- A loop on top of a pool robot. A 3 mm cord through it lifts the machine out full of water, with 230 N straight up.
- Datum: the roof's downward-facing seat, height 0, on the loop's axis; mm.
- The seat is the lower edge of a hollow turret, about 22 inside and 25.6 outside. Its bore narrows to 20 at height 22.5. Screw bosses stand beside it at x ±18, for 2.9 screws from below.
- The turret's top has an opening 10.6 (x) by 17.2 (y), between heights 22.5 and 25. The cord runs along x, above height 25.
- Nothing may stand higher than 35.
- The pull mustn't depend on the screws.
- Always wet, chlorinated, in the sun; 20,000 a year.

The part goes in from below, so a flange wider than the turret carries the pull and the screws only keep it in place. The flange is 45 x 20 mm and 4.4 thick.

The loop rises to 34 mm and leaves 4 mm above the turret for the cord. Its legs are 3 mm thick and its crown 5. The crown is taken as a bar 13.6 mm long and 9.3 wide. The legs are thinner than the crown and let its ends turn. With quite free ends its middle would bear (230 x 13.6 / 4) / (9.3 x 25 / 6) = 20 MPa, or 21 with its lower edges rounded, and the true stress is no higher. The material is 30% glass-filled polypropylene, with a strength of about 80 MPa, which also takes up almost no water and can't corrode. It must be a UV-stabilised grade, since plain polypropylene turns brittle in the sun.

It is injection moulded without slides. A blade of the mould rises through the flange to form the opening, so the loop's sides lean 3° for the two halves to shut on. The gate lies at the foot of one leg, so the knit line falls near the far end of the crown, where its strength is to be tested. Such a line keeps only a third to a half of this material's strength, 27 to 40 MPa. That is why the crown is thicker than the legs: at 3 mm, with its ends held, it would bear up to (230 x 13.6 / 8) / (9.4 x 9 / 6) = 28 MPa there, more than the weakest line does. At 5 mm even its middle bears no more than 21.

The cord bends over the crown's lower edges, which would chafe it if they were sharp, so they are rounded by 1 mm. The top of the blade forms this rounding, which fades out toward the legs.

The model, in CadQuery:

```python
"""Eye. Loop for a retrieval line, which lifts the robot full of water."""

import math
import cadquery as cq

SIDES = (1, -1)  # left, right
DRAFT = 1
FINE_DRAFT = 0.6
CLEAR = {2.5: 2.9, 2.9: 3.3, 3: 3.4, 3.5: 3.9, 4.2: 4.6}
EYE_TOP = 280
EYE_R = 8.5
EYE_W = 10
EYE_LEAN = 3
TURRET_Z = 271
EYE_SEAT_Z = 246
EYE_SCREW_X = 18
EYE_FLANGE = 4.4
EYE_WALL = 3
EYE_CROWN = 5  # thicker than the legs, since the knit line falls in it
EYE_ROUND = 1  # on the crown's lower edges, for the cord


def slope(degrees):
    return math.tan(math.radians(degrees))


def side(x, foot_half, foot, top_half, top, radius):
    """An arch's outline across the eye at x, with leaning legs and rounded top corners."""
    lean = math.atan((foot_half - top_half) / (top - foot))
    half = (math.pi / 2 + lean) / 2
    u, v = top_half - radius / math.tan(half), top - radius
    start = (u + radius * math.cos(lean), v + radius * math.sin(lean))
    middle = (u + radius * math.cos(half), v + radius * math.sin(half))
    return (
        cq.Workplane("YZ", origin=(x, 0, 0))
        .moveTo(-foot_half, foot)
        .lineTo(foot_half, foot)
        .lineTo(*start)
        .threePointArc(middle, (u, top))
        .lineTo(-u, top)
        .threePointArc((-middle[0], middle[1]), (-start[0], start[1]))
        .close()
    )


def eye_arch(radius, foot):
    top = EYE_TOP - EYE_SEAT_Z - EYE_R + radius
    return side(-EYE_W, radius + 0.35, foot, radius - 0.2, top, radius - 0.3).extrude(2 * EYE_W)


def eye_sides(grow=0.0):
    """All that lies between the eye's two sides. They lean for the mould's halves to shut on."""
    foot = -EYE_FLANGE - 1
    width = EYE_W + grow + 2 * (TURRET_Z - EYE_SEAT_Z - foot) * slope(EYE_LEAN)
    return (
        cq.Workplane("XY", origin=(0, 0, foot))
        .rect(width, 40)
        .extrude(EYE_TOP - EYE_SEAT_Z + 1 - foot, taper=EYE_LEAN)
    )


def eye_opening():
    """The mould's blade. Its top rises toward both sides in small steps, which rounds the crown's lower edges."""
    radius, top, foot = EYE_R - EYE_WALL, EYE_TOP - EYE_SEAT_Z - EYE_CROWN, -EYE_FLANGE - 1
    edge = EYE_W / 2 - (top + EYE_ROUND - TURRET_Z + EYE_SEAT_Z) * slope(EYE_LEAN)
    lean = 0.55 / (top - foot)
    turns = [math.radians(18 * k) for k in range(6)]
    run = [(edge - EYE_ROUND * (1 - math.sin(a)), EYE_ROUND * (1 - math.cos(a))) for a in turns] + [(EYE_W, EYE_ROUND)]
    sections = [(-x, rise) for x, rise in reversed(run)] + run
    wires = [
        side(x, radius + 0.35, foot, radius - 0.2 - rise * lean, top + rise, radius - 0.3).val()
        for x, rise in sections
    ]
    return cq.Workplane(obj=cq.Solid.makeLoft(wires, True))


flange = (
    cq.Workplane("XY")
    .placeSketch(cq.Sketch().rect(2 * EYE_SCREW_X + 9, 20).vertices().fillet(4))
    .extrude(-EYE_FLANGE, taper=DRAFT)
)

screw_holes = (
    cq.Workplane("XY", origin=(0, 0, -EYE_FLANGE))
    .pushPoints([(s * EYE_SCREW_X, 0) for s in SIDES])
    .circle((CLEAR[2.9] + 0.1) / 2)
    .extrude(EYE_FLANGE, taper=FINE_DRAFT)
)

result = (
    eye_arch(EYE_R, -1)
    .intersect(eye_sides())
    .union(flange)
    .cut(eye_opening().intersect(eye_sides(1)))
    .cut(screw_holes)
)
```
